A thin control lead, 5 mm across, runs along the outside of a robot's upper arm. It has to slide lengthwise as the joints move, without rubbing on the arm or swinging loose. Design the guide that it runs through.

The guide sits on a smooth tube, 108 mm in diameter, which may not be drilled. A hook-and-loop strap, 16 mm wide and 2 mm thick, goes round the tube and must hold the guide without creeping off it. Measured from the tube's axis, stay within 90 mm, where the arm's hose pack passes. The lead pulls with perhaps 20 N when it snags. Expect weld spatter, dust and careless handling. Each robot has two, so 2,000 a year.

The lead must slide, so acetal suits: it is slippery and tough, and at 2,000 a year it can be moulded in one shot.

The guide is a closed eye, 12 mm long with walls of 2.6 to 3 mm, its back curved to the 108 mm tube. The opening is 18 mm wide and about 21 mm high, so a 5 mm lead runs freely and can lean as the arm moves. The eye ends 81 mm from the tube's axis. Square rims would scrape the lead's jacket where it leans and slides, so both rims of the opening are rounded to a radius of 1 mm. Only the floor of the rim beside the tongue stays square, with the corners next to it: the tongue carries on from that floor, and a 5 mm lead can't reach into the corners.

A curved tongue, 3 mm thick and 14 mm wide at its root, lies along the tube beside the eye. The strap passes over it in a 17 mm space, between the eye and a lip 3 mm high, so it can't slip off either way. A lead that leans toward the tube here slides over the lip, and square edges would scrape it there as well. The lip's two top edges across its way are therefore rounded to 0.5 mm, which leaves 2.5 mm of the lip's height upright to hold the 2 mm strap.

That lip would be an undercut. It stands in line with the eye's opening, so a finger of the mould reaches through the eye to form its underside, and no slide is needed. The mould's other half dips 1 mm into the eye round that finger, to form the rounded rim on the tongue's side. The eye has 1° of draft. The tongue's sides taper 4°, because the mould's halves shut along them.

The model, in build123d:

```python
"""Lead guide. The strap lies on its tongue, between the eye and a lip that is cored through the eye."""

import math
from build123d import *

UPPER_D = 108
STRAP_W = 16
EYE_T = 12
TONGUE = 3
TONGUE_W = 14
TONGUE_LIP = 3
TONGUE_END = EYE_T + STRAP_W + 1 + TONGUE_LIP
CLIP_EYE, CLIP_D, CLIP_WALL, CLIP_DRAFT, SHUT_OFF = 69, 24, 3, 1, 4
EYE_RIM, LIP_EDGE = 1, 0.5  # radii of the edges over which the lead slides
EYE_FLOOR = Plane.YZ.offset(UPPER_D / 2 + CLIP_WALL + 0.25)  # just above the floor of the eye's opening


def clip_plan(inset=0):
    """A lead guide's eye, or the way through it, seen along the upper arm, whose axis is the origin."""
    with BuildSketch(Plane.XY.offset(EYE_T)) as plan:
        with Locations((CLIP_EYE / 2, 0)):
            SlotCenterToCenter(CLIP_EYE, CLIP_D - 2 * inset)
        Circle(UPPER_D / 2 + inset, mode=Mode.SUBTRACT)
        fillet(plan.vertices().group_by(Axis.X)[0], 1.5)
    return plan.sketch


def tongue_plan(z, thickness=TONGUE):
    """The tongue's section leans outward for draft, and narrows more, since the mould's halves shut along its sides."""
    lean, taper = ((z - EYE_T) * math.tan(math.radians(angle)) for angle in (CLIP_DRAFT, SHUT_OFF))
    with BuildSketch(Plane((lean, 0, z))) as plan:
        Circle(UPPER_D / 2 + thickness)
        Circle(UPPER_D / 2, mode=Mode.SUBTRACT)
        Rectangle(UPPER_D, TONGUE_W - 2 * taper, align=(Align.MIN, Align.CENTER), mode=Mode.INTERSECT)
    return plan.sketch


with BuildPart() as part:
    extrude(clip_plan(), -EYE_T, taper=CLIP_DRAFT)
    extrude(clip_plan(CLIP_WALL), -EYE_T, taper=-CLIP_DRAFT, mode=Mode.SUBTRACT)
    fillet(part.faces().sort_by(Axis.Z)[0].inner_wires()[0].edges(), EYE_RIM)
    floor = part.part.split(EYE_FLOOR, keep=Keep.BOTTOM)  # its far end stays square, since the tongue carries on from it
    fillet(part.faces().sort_by(Axis.Z)[-1].inner_wires()[0].edges(), EYE_RIM)
    split(bisect_by=EYE_FLOOR)
    add(floor)
    loft([tongue_plan(z) for z in (EYE_T, TONGUE_END - TONGUE_LIP)])
    loft([tongue_plan(z, TONGUE + TONGUE_LIP) for z in (TONGUE_END - TONGUE_LIP, TONGUE_END)])
    lip_top = UPPER_D / 2 + TONGUE + TONGUE_LIP
    fillet([part.edges().sort_by_distance((lip_top, 0, z))[0] for z in (TONGUE_END - TONGUE_LIP, TONGUE_END)], LIP_EDGE)

result = part.part
```
